A 6.5 kg battery slides into a robot between two upright frame walls, from an open front, and plugs into a socket at the back. Something must keep it from jumping when the robot hits a floor edge (allow 200 N upward), guide its top edge in, and stop it before it rams the socket.

The battery is 144 mm wide and 170 long. From its top rear edge, in its final place:
- The walls' inner faces are 93 mm either side of the middle.
- Each wall has 5.5 mm holes at 44 and 124 mm forward, 13 mm below the battery's top. Screws enter from outside.
- Screw tips hang 9 mm above the battery's top.

A tray below guides the battery sideways. In normal use the battery should slide freely. Volume: 500 a year.

All three tasks fit one folded sheet: a roof between the walls. I cut and bend it from 2 mm 5052 aluminium.

The roof is 154 mm long and lies 1 mm above the battery, so it touches only when the battery jumps. Spread over the 178 mm span, 200 N gives 200 x 178/8 / (154 x 2²/6) = 43 MPa, low for this sheet.

The front lip is bent up by 30° and catches a battery that is held too high. It stays under the 9 mm limit. The rear lip points down, 11 mm past the battery's top edge, and its face is the stop.

Flanges on both sides go down the walls. They are made 0.2 mm short of each, so the piece slides in from the front without spreading the frame. Four M5 clinch nuts sit in the flanges, since nobody can reach inside with a spanner.

The part in CadQuery (millimetres):

```python
"""Battery bar. A roof over the battery, which doesn't touch it: one lip leads it in, the other stops it.

The origin is the middle of the roof's underside, 79 forward of the battery's top rear edge and 1 above it; y runs to the rear, z up.
The constants count from the robot's middle and the floor. The webs are the frame's two walls.
"""

import math

import cadquery as cq

CLINCH = {4: (5.4, 7.9, 2), 5: (6.4, 8.7, 2), 6: (8.7, 11, 4)}  # self-clinching nuts: hole, body, height
BASE_Z = 18
BASE_T = 16
BASE_TOP = BASE_Z + BASE_T
WEB_X = 93
BULKHEAD_T = 3
SHEET_T, WEB_PLAY = 2, 0.2  # what goes between the webs is so much short of each
BATTERY = (144, 170, 145)
BATTERY_Y = -161
BATTERY_Z = BASE_TOP + BULKHEAD_T + SHEET_T
BATTERY_BACK = BATTERY_Y + BATTERY[1] / 2
BAR_L, BAR_EAR, LIP, BAR_LEAD_IN, BAR_SCREWS = 154, 22, 10, 30, [(-y, 171) for y in (120, 200)]
BAR_Y, BAR_Z = BATTERY_BACK - SHEET_T - BAR_L / 2, BATTERY_Z + BATTERY[2] + 1


def flange(at, out, up, width, t, leg, angle=90, corner=3):
    """A bend of radius t and its leg. It leaves the sheet's edge at the point at, on the face toward which it bends."""
    plane = cq.Plane(origin=at, xDir=out, normal=cq.Vector(out).cross(cq.Vector(up)))
    a = math.radians(angle)
    run = (math.cos(a), math.sin(a))

    def point(r, turn, along=0):
        return (r * math.sin(turn) + along * run[0], t - r * math.cos(turn) + along * run[1])

    bent = (
        cq.Workplane(plane)
        .moveTo(*point(t, 0))
        .threePointArc(point(t, a / 2), point(t, a))
        .lineTo(*point(t, a, leg))
        .lineTo(*point(2 * t, a, leg))
        .lineTo(*point(2 * t, a))
        .threePointArc(point(2 * t, a / 2), point(2 * t, 0))
        .close()
        .extrude(width / 2, both=True)
    )
    tip = cq.selectors.DirectionMinMaxSelector(plane.xDir * run[0] + plane.yDir * run[1])
    return bent.faces(tip).edges().filter(lambda e: e.Length() < 1.5 * t).fillet(corner)


CHANNEL_X = WEB_X - WEB_PLAY - SHEET_T  # the inner face of a flange that lies on a web


def channel(length, leg, up, holes):
    """A sheet between the webs, lying on z = 0, with a flange on each; holes: (y, z) of their clinch nuts."""
    t, half = SHEET_T, CHANNEL_X - SHEET_T
    piece = cq.Workplane("XY").box(2 * half, length, t, centered=(True, True, False))
    for side in (1, -1):
        piece = piece.union(flange((side * half, 0, t * (up > 0)), (side, 0, 0), (0, 0, up), length, t, leg))
    drills = cq.Workplane("YZ").pushPoints(holes).circle(CLINCH[5][0] / 2).extrude(WEB_X, both=True)
    return piece.cut(drills)


t, wide = SHEET_T, 2 * (CHANNEL_X - 3 * SHEET_T)
blank = channel(BAR_L, BAR_EAR, -1, [(y - BAR_Y, z - BAR_Z) for y, z in BAR_SCREWS])
bar = (
    blank
    .union(flange((0, -BAR_L / 2, t), (0, -1, 0), (0, 0, 1), wide, t, LIP, BAR_LEAD_IN))
    .union(flange((0, BAR_L / 2, 0), (0, 1, 0), (0, 0, -1), wide, t, LIP))
)

result = bar
```
